- Clamps a stack of sheet-metal vapour jets down onto a pump's boiler, from the axis.
- Datum: the top of a boss on the boiler floor, heights upward.
- In the boss: a blind M6 × 1 hole. Its mouth is plain for 1.5 mm, thread runs to 10 mm deep, and the drill ends at 13 mm.
- At the top: a plug with a 6.4 mm bore from 324 to 342 mm, an M6 nut 3 mm high on it, then a cap with 7.5 mm of M6 thread, vented through its top.
- Worst load: air bursting in from below lifts the stack with 1.66 kN.
- Vacuum, oil vapour, up to 240 °C; the boss runs at about 255 °C, and cold oil stands about 8 mm above its top. No trapped air anywhere.
- Fitted first, alone, by hand from above.
- 300 a year.

The rod must stop at a definite height, hold 1.66 kN hot and trap no air. It is turned from 8 mm stainless 304 bar, down to 6 mm at both ends. The lower step seats on the boss, with 8 mm below it in the hole.

At the top the 6 mm part begins at 323 mm, just below the plug, and ends at 351 mm. Its last 14 mm are threaded, which serves both the nut and 6 mm of the cap.

Air under the blind thread would leak out for days. A 2 mm hole runs up the axis from the foot and meets a cross hole 4 mm above the seat. That lies about 4 mm under the cold oil, and the air bubbles out through it as the pump is evacuated. The weakest section is this drilled thread: about 17 mm² carries 98 MPa. Annealed 304 yields at about 115 MPa in the hot boss, so it holds, with little to spare.

A 3 mm cross hole at 317 mm takes a bar for tightening. It weakens only the full 8 mm section, where about 27 mm² remain.

CAD program (build123d, mm):

```python
"""Jet rod, with its foot at z = 0; the brief's datum, the top of the boss, is at z = 8."""

from build123d import *

EDGE = 0.5
ROD_BAR = 8
ROD_D = 6
ROD_L = 359
ROD_IN = 8
ROD_NECK = 28
ROD_VENT, ROD_VENT_UP, TOMMY_D, TOMMY_UP = 2, 12, 3, 325  # vent for the boiler's blind hole; hole for a tommy bar
X = Vector(1, 0, 0)
Z = Vector(0, 0, 1)
ON_BASE = (Align.CENTER, Align.CENTER, Align.MIN)


def radial(turn, r, z):
    """A plane that faces outward at that bearing, with its y upward."""
    out = X.rotate(Axis.Z, turn)
    return Plane(out * r + Z * z, x_dir=Z.cross(out), z_dir=out)


def rod_holes():
    """Diameter and place of each cross hole."""
    return [(d, radial(0, ROD_BAR / 2, z)) for d, z in ((ROD_VENT, ROD_VENT_UP), (TOMMY_D, TOMMY_UP))]


with BuildPart() as rod:
    Cylinder(ROD_D / 2, ROD_L, align=ON_BASE)
    chamfer(rod.edges().filter_by(GeomType.CIRCLE), EDGE)
    with Locations((0, 0, ROD_IN)):
        Cylinder(ROD_BAR / 2, ROD_L - ROD_IN - ROD_NECK, align=ON_BASE)
    Hole(ROD_VENT / 2, ROD_VENT_UP + ROD_VENT)
    for d, place in rod_holes():
        with Locations(place):
            Hole(d / 2)

result = rod.part
```
